Design the flat way on which the ram of a 200 kN press slides. Millimetres; x rearward from the ram's axis, y from the centre, z from the head's underside.

- It sits on a head wall whose front is at x 80. The wall is welded into a frame that is machined afterwards.
- The ram is ductile iron, oiled, 260 high. Its two rear pads run at x 69.96, between y 58 and 122 on each side. Its foot moves between 5 and 95 below z 0.
- Two gibs, 260 high from z 0, seat at x 70 between y 133 and 162 on each side. M10 bolts go through them into the wall at y ±140, z 31, 129 and 227.
- Guide bars leave the space from y -166.9 to 160.5.
- The rod's slant pushes the ram sideways with 5.6 kN; the gibs' 30 degree faces turn this into 3.2 kN against the way.
- Yearly need: 60.

One plate serves both ram pads and both gib seats, so a single milled plane sets them all. A step of 0.04 mm between them would use up the play behind the ram.

Welding would pull a finished way out of true. The plate is therefore laser-cut from 12.7 mm S355 and welded to the wall. Then 2.7 mm is milled off its front in the frame's machining set-up, which leaves 10 mm.

The pressure is low. With the ram at its lowest, 165 mm of a 64 mm wide pad still bears, and 3,200/(64 x 165) = 0.3 MPa. Oiled iron on unhardened steel will do for that.

The plate is 260 mm high, which backs the gibs over their full length, and 327.4 mm wide, which fills the space between the guide bars. Six 11 mm holes let the M10 gib bolts through to their threads in the wall.

The part in build123d (millimetres):

```python
"""Way plate, drawn flat: x here is the brief's y, y is its z, and z runs rearward from the milled front at the brief's x 70."""

from build123d import *

Z = Vector(0, 0, 1)
CUT = Mode.SUBTRACT
SIDES = (-1, 1)  # right, left
PLATE_16 = 15.88
HALF = 205  # over the side plates
INNER = HALF - PLATE_16
WALL_X, WAY_X, WAY_H, GUIDE_BAR = 80, 70, 260, (50.8, 22.225)
WAY_HALF = INNER - GUIDE_BAR[1]
ABUTMENT_T = 28.575  # the left bar is thicker, and is milled with the ways to back the fixed gib
GIB_BOLT_Y = 140
GIB_BOLT_ZS = (31, 129, 227)


def outline(plane, corners):
    """A sketch through corners (u, v) or (u, v, radius)."""
    with BuildSketch(plane) as sketch:
        Polygon(*[c[:2] for c in corners], align=None)
        for u, v, r in (c for c in corners if len(c) > 2 and c[2]):
            fillet(sketch.vertices().sort_by_distance((u, v, 0))[0], r)
    return sketch.sketch


def prism(plane, corners, depth, mode=Mode.ADD):
    extrude(outline(plane, corners), depth, dir=plane.z_dir, mode=mode)


def boss(starts, way, d, length, mode=Mode.ADD):
    with Locations(*[Plane(start, z_dir=way).location for start in starts]):
        Cylinder(d / 2, length, align=(Align.CENTER, Align.CENTER, Align.MIN), mode=mode)


def drill(starts, way, d, depth):
    boss(starts, way, d, depth, CUT)


def plate(corners, t, *holes):
    """A flat piece on z = 0. holes: (diameter, places) or a list of corners."""
    with BuildPart() as piece:
        prism(Plane.XY, corners, t)
        for hole in holes:
            if isinstance(hole, list):
                prism(Plane.XY, hole, t, CUT)
            else:
                drill([(u, v, 0) for u, v in hole[1]], Z, hole[0], t)
    return piece.part


left = INNER - ABUTMENT_T

result = plate([(-WAY_HALF, 0), (left, 0), (left, WAY_H), (-WAY_HALF, WAY_H)], WALL_X - WAY_X, (11, [(s * GIB_BOLT_Y, z) for s in SIDES for z in GIB_BOLT_ZS]))
```
